- Role: one sheet of a rotor core that carries surface magnets and brings their torque to the shaft.
- Shaft: 54.02 mm seat with one key, 10 mm wide, whose top lies 30 mm from the axis.
- Magnets: six poles, each a 54-degree arc with an inner radius of 41.5 mm. They need positive location sideways while the glue sets.
- To cancel cogging, the core is built as three packets. Their poles must step by 3.33 degrees from one packet to the next, on the same straight key, and all sheets must be alike.
- Flux: steady in the rotor, 14 µWb a pole for each millimetre of length.
- Peak torque 97 Nm for the whole core; 3000 rpm; up to 120 °C.
- Low inertia is welcome.
- 450,000 a year are needed.

Steady flux makes hardly any eddy currents, so electrical steel would be wasted here. The sheet is plain DC01, 1 mm thick, stamped in a progressive die.

The outside is 83, to suit the magnets. Between the poles stand six ribs, 4 wide and 1 high. The gap between two magnets is 6 degrees, or 4.35, so the ribs place them with under 0.2 of play on each side.

Three notches in the 54 bore set the skew. They lie near every second rib, offset from it by +3.33, 0 and -3.33 degrees. Each packet uses another notch, so one punched shape gives all three steps. A notch is 10.1 wide and reaches radius 30.2. This leaves about 11 of iron outside it, at 7 / 11 = 0.6 T.

Six holes of 8 save mass. They lie under the middle of the poles, where the flux divides and little runs round the ring.

The part in OpenSCAD (millimetres):

```openscad
// Rotor lamination.

$fn = 192;

SLOTS = 36;
POLES = 6;
SKEW_STEPS = 3;
ROTOR_SHEET = 1;  // the rotor's flux is steady, so its sheets are thicker than the stator's, and of plain steel
ROTOR_CORE_D = 83;
SKEW = 360 / SLOTS / SKEW_STEPS;
MAGNET_RIB = [4, 1];
LIGHTENING_D = 8;
LIGHTENING_PCD = 68.5;
CORE_SEAT_D = 54;
NOTCH_PLAY = 0.1;
KEY = [45, 10, 8];
KEYWAY_DEPTH = 5;
CORNER_R = 0.4;

// Each packet lies on the key with another of its three notches, which set the steps of the skew.
function notch_angle(packet) = 180 / POLES + 360 * packet / SKEW_STEPS - SKEW * (packet - 1);

notch = CORE_SEAT_D / 2 - KEYWAY_DEPTH + KEY[2] + 2 * NOTCH_PLAY;

module rounded_rectangle(size, r) {
    offset(r = r)
        offset(delta = -r)
            square(size, center = true);
}

module lamination() {
    linear_extrude(height = ROTOR_SHEET)
        difference() {
            union() {
                circle(d = ROTOR_CORE_D);
                for (k = [0 : POLES - 1])
                    rotate(180 / POLES + 360 * k / POLES)
                        translate([ROTOR_CORE_D / 2, 0])
                            rounded_rectangle([2 * MAGNET_RIB[1], MAGNET_RIB[0]], CORNER_R);
            }
            circle(d = CORE_SEAT_D);
            for (packet = [0 : SKEW_STEPS - 1])
                rotate(notch_angle(packet))
                    translate([notch / 2, 0])
                        rounded_rectangle([notch, KEY[1] + NOTCH_PLAY], CORNER_R);
            for (k = [0 : POLES - 1])
                rotate(360 * k / POLES)
                    translate([LIGHTENING_PCD / 2, 0])
                        circle(d = LIGHTENING_D);
        }
}

lamination();
```
